Upright for the guarded cabinet of a tray-making machine. Heights are from its foot.

- It joins the base to the roof. The base member's face is 120 mm high, from 15 to 135 mm up, and lies 80 mm behind the cabinet's outer face. The roof rail's underside is at 1,890 mm.
- Glazed doors may hang on its left and right faces, which the door bays set 160 mm apart.
- Each door turns in two plastic blocks 20 mm high, on an axis 33.5 mm out from the post's side face. The blocks are held by pairs of M6 screws at heights 10 and 1,878 mm. The screws of a pair are 24 mm apart, centred 25 mm behind the outer face.
- A door weighs 27 kg and pulls with 120 N m.
- A person may lean on the post at mid-height with 1,000 N.
- Indoor use; 160 a year.

The door faces and the base fix the outline at 160 x 80 mm, which is a stock tube size, so I saw S235 tube to 1,890 mm and weld it in. A 4 mm wall is ample: 1,000 N at mid-height gives 1,000 x 1.89 / 4 = 473 N m, and over a section modulus of 52 cm³ that is 9 MPa.

A door's 120 N m becomes only about 65 N at each pivot, since the pivots are 1,868 mm apart. The lower block also carries the door's whole weight, 27 x 9.81 = 265 N, 33.5 mm out from the post. It pries about its lower edge, 10 mm below the screws, and so pulls each of the two with up to 265 x 33.5 / 10 / 2 = 444 N. A steel M6 rivet nut holds several times that.

Four millimetres is too thin for a good M6 thread, so the screws go into steel rivet nuts in 9 mm holes. I drill these straight through both side faces, 13 and 37 mm behind the front. The same post then takes a door on the left, on the right or on both sides. The lowest holes leave 5.5 mm of steel to the end. Each screw bears down on it with half the door's weight, 133 N, which is 133 / (2 x 5.5 x 4) = 3 MPa in shear, so that is enough.

CAD program (CadQuery, mm):

```python
"""Post."""

import cadquery as cq

RIVET_NUTS = {5: (7, 13), 6: (9, 15), 8: (11, 18)}  # hole and length, for walls too thin to tap
POST = (160, 80, 4)
POST_Z = (100, 1990)
POST_H = POST_Z[1] - POST_Z[0]
DOOR_INSET = 25
PIVOT_BLOCK, PIVOT_BOLT = (56, 44, 20), 12
DOOR_Z = (POST_Z[0] + PIVOT_BLOCK[2], POST_Z[1] - PIVOT_BLOCK[2] - 3)
PIVOT_Z = (DOOR_Z[0] - PIVOT_BLOCK[2] / 2, DOOR_Z[1] + 1 + PIVOT_BLOCK[2] / 2)


def either(half):
    return -half, half


def grid(us, vs):
    return [(u, v) for u in us for v in vs]


def tube(section, length):
    """A length of rectangular hollow section."""
    w, h, wall = section
    outer = cq.Workplane("XY").rect(w, h).extrude(length).edges("|Z").fillet(1.5 * wall)
    bore = cq.Workplane("XY").rect(w - 2 * wall, h - 2 * wall).extrude(length).edges("|Z").fillet(0.5 * wall)
    return outer.cut(bore)


def pivot_holes(section, heights):
    spots = grid([DOOR_INSET - section[1] / 2 + y for y in either(PIVOT_BOLT)], heights)
    return cq.Workplane("YZ").pushPoints(spots).circle(RIVET_NUTS[6][0] / 2).extrude(section[0] / 2, both=True)


def post(section):
    """Posts stand on their own axis, with the outer face toward -y."""
    return tube(section, POST_H).cut(pivot_holes(section, [z - POST_Z[0] for z in PIVOT_Z]))


result = post(POST)
```
